An outer plate for the hollow right arm of a toy robot, which also keeps the shoulder magnet in its well. Datum: the shoulder axis in the plane where plate and arm meet; x forward, y up.

1. Arm outline, arcs joined by tangents: radius 13.7 mm at (0, 0), 2.5 mm at (-0.9, -27.7), a 6 mm hollow at (14.3, -35.3), 11.7 mm at (29.5, -22.2), and a 4.5 mm hollow at (14.8, -14.2). The arm's wall is 1.4 mm.
2. On the axis stands a magnet well of 8.3 mm bore. Its rim is 8.35 mm inside the plane, and the magnet's face 13.3 mm.
3. Two hollow posts of 2 mm bore end at the same depth as the rim, at (1.5, -16.5) and (28.5, -22.5). The tops of the arm's wall, well and posts carry energy directors 0.3 mm high.
4. The magnet must stay shut in if the outer seam fails.
5. The outside is printed, mouthed, and pressed by a thumb with 100 N.
6. Make 30,000 a year.

Reaching a magnet 13.3 mm down without a thick, sinking boss is the main problem. A slender hollow post, 4 mm across and 13 mm long, goes down the well and stops 0.3 mm short of the magnet. That gap means that the magnet can never hold the weld open. The post's wall is 1 mm, so that its tip fills.

Round it stands a ring of 8.3 mm bore that meets the well's rim. Welded there, it closes the magnet in separately from the outer seam. Two more hollow posts meet those in the arm and support the flat side.

The plate is injection-moulded ABS, 1.4 mm thick, and is welded ultrasonically in one stroke. It laps the whole wall, which leaves only a hairline round the side. A lip 1 mm high, with 0.15 mm of clearance a side, centres it. The outer edge is rounded to 1.2 mm, and a shallow groove follows the outline.

The part in build123d (millimetres):

```python
"""Arm cover."""

import math
from functools import partial
from build123d import *

WALL = 1.4  # round the tub, the open arm that this plate shuts
FACE_WALL = 1.4  # the arm's two flat sides, of which this plate is one
RIB = 0.95  # a post's wall at its root: two thirds of the face that it stands on, against sink marks
TONGUE_WALL = 1  # the wall of the long post that traps a limb's magnet, so that its tip fills
POST_BORE = 2  # hollow posts keep the flat sides under 30 MPa of tension when a thumb presses with 100 N
DRAFT = 0.5  # posts
EDGE_R = 1.2  # round the flat sides
ROOT_R = 0.3  # at posts
LEAD_IN = 0.3
GROOVE_IN, GROOVE_W, GROOVE_H = 1.4, 0.6, 0.2  # the fine groove round both flat sides of the arm
MAGNET_D = 8
MAGNET_T = 3
MAGNET_PLAY = 0.2
SKIN = 0.9  # the plastic between the arm's socket and its magnet
POCKET_D = MAGNET_D + MAGNET_PLAY
WELL_D = POCKET_D + 0.1  # the bore of the wide post that takes a limb's magnet
STACK_PLAY = 0.3  # so that no magnet holds a weld open
PEG_H = 0.7  # the peg on the toy's body, which turns in a socket in the arm
SOCKET_H = PEG_H + 0.2  # so that the flat faces bear, and not the peg's tip
SOCKET_SKIN = SOCKET_H + SKIN  # from a face to the magnet under its socket
LIP_T, LIP_H = 0.7, 1
SEAM_FIT = 0.15  # a side
STEP_DRAFT = 2
RIDGE_H = 0.3  # energy directors stand on the arm's wall, well and posts; this plate has none
RIDGE_TIP = 0.1


def lean(height, draft=DRAFT):
    """How far a drafted wall leans over that height."""
    return height * math.tan(math.radians(draft))


BLOCK_T = 19.5
TUB_SEAM = BLOCK_T - FACE_WALL
POST_H = BLOCK_T / 2 - FACE_WALL  # tub and cover each carry half of a post, which keeps the cores short and the roots thin
SHOULDER = (0, 0, 13.7)
ELBOW = (-0.9, -27.7, 2.5)
WRIST = (14.3, -35.3, -6)
HAND = (29.5, -22.2, 11.7)
CROOK = (14.8, -14.2, -4.5)
ARM = [SHOULDER, ELBOW, WRIST, HAND, CROOK]
ARM_POSTS = [(1.5, -16.5), (28.5, -22.5)]
UP = (0, 0, 1)
OVER = Rot(180, 0, 0)


def outline(circles, inset=0, z=0):
    """The face inside the tangents and arcs round the circles, set in by inset, at height z."""
    runs = []
    for (x0, y0, r0), (x1, y1, r1) in zip(circles, circles[1:] + circles[:1]):
        slant = round((r0 - r1) / math.hypot(x1 - x0, y1 - y0), 12)
        way = math.atan2(y1 - y0, x1 - x0) - math.acos(slant)
        out = Vector(math.cos(way), math.sin(way))
        runs.append((Vector(x0, y0) + out * (r0 - inset), Vector(x1, y1) + out * (r1 - inset), Vector(-out.Y, out.X), abs(slant) < 1))
    with BuildSketch(Plane.XY.offset(z)) as face:
        with BuildLine():
            for (start, end, heading, straight), following in zip(runs, runs[1:] + runs[:1]):
                if straight:
                    Line(start, end)
                TangentArc(end, following[0], tangent=heading)
        make_face()
    return face.sketch


def bead(path, inset, z, width, height, tip):
    """A ridge on the plane at z, width at its foot and tip at its top; path(inset, z) gives the face that it runs round."""
    with BuildPart() as part:
        loft([path(inset - width / 2, z), path(inset - tip / 2, z + height)], ruled=True)
        loft([path(inset + width / 2, z), path(inset + tip / 2, z + height)], ruled=True, mode=Mode.SUBTRACT)
    return part.part


def groove(circles, inset, z, way):
    """The room of the fine groove in the flat side at z; way is 1 if it is cut upward, -1 if downward."""
    return bead(partial(outline, circles), inset + GROOVE_IN, z, GROOVE_W, way * GROOVE_H, GROOVE_W - 2 * GROOVE_H)


def spigot(path, wall, z):
    """The step under a lid's seam at z, which goes inside a wall of that thickness, with a lead-in."""
    foot = wall + SEAM_FIT
    neck = foot + lean(LIP_H - LEAD_IN, STEP_DRAFT)
    with BuildPart() as part:
        loft([path(foot, z), path(neck, z - LIP_H + LEAD_IN), path(neck + LEAD_IN, z - LIP_H)], ruled=True)
    return part.part


def lip(path, wall, z):
    """The same, cored out to a lip."""
    inside = wall + SEAM_FIT + LIP_T
    with BuildPart() as part:
        add(spigot(path, wall, z))
        loft([path(inside, z), path(inside - lean(LIP_H, STEP_DRAFT), z - LIP_H)], ruled=True, mode=Mode.SUBTRACT)
    return part.part


def post(bore, tall, pointed=False, thick=RIB):
    """A hollow post that stands on z = 0, with a rounded root. A pointed top is its energy director, and the bore's lead-in."""
    inner, outer = bore / 2, bore / 2 + thick
    mouth, rim = inner + lean(tall), outer - lean(tall)
    point = [((mouth + rim + side * RIDGE_TIP) / 2, tall + RIDGE_H) for side in (1, -1) if pointed]
    with BuildPart() as part:
        with BuildSketch(Plane.XZ) as wall:
            root = [(inner, 0), (inner - 2 * ROOT_R, 0), (inner - 2 * ROOT_R, -ROOT_R), (outer + 2 * ROOT_R, -ROOT_R), (outer + 2 * ROOT_R, 0), (outer, 0)]
            Polygon(*root, (rim, tall), *point, (mouth, tall), align=None)
            fillet([v for v in wall.vertices() if abs(v.Y) < 1e-3 and inner - ROOT_R < v.X < outer + ROOT_R], ROOT_R)
        revolve(axis=Axis.Z)
    return part.part


def cover(circles, posts, grooved, gap=None):
    """A flat cover that laps the whole of its tub's wall; its seam is on z = 0 and its outer face on top."""
    with BuildPart() as part:
        extrude(outline(circles), FACE_WALL, dir=UP, taper=STEP_DRAFT)
        fillet(part.edges().group_by(Axis.Z)[-1], EDGE_R)
        if grooved:
            add(groove(circles, 0, FACE_WALL, -1), mode=Mode.SUBTRACT)
        add(lip(partial(outline, circles), WALL, 0))
        if gap:
            add(gap, mode=Mode.SUBTRACT)
        with Locations(*posts):
            add(OVER * post(POST_BORE, POST_H))
    return part.part


circles = ARM
posts = ARM_POSTS
grooved = True

with BuildPart() as part:
    add(cover(circles, posts, grooved))
    add(OVER * post(WELL_D, POST_H))
    add(OVER * post(POST_BORE, TUB_SEAM - SOCKET_SKIN - MAGNET_T - STACK_PLAY, thick=TONGUE_WALL))

result = part.part
```
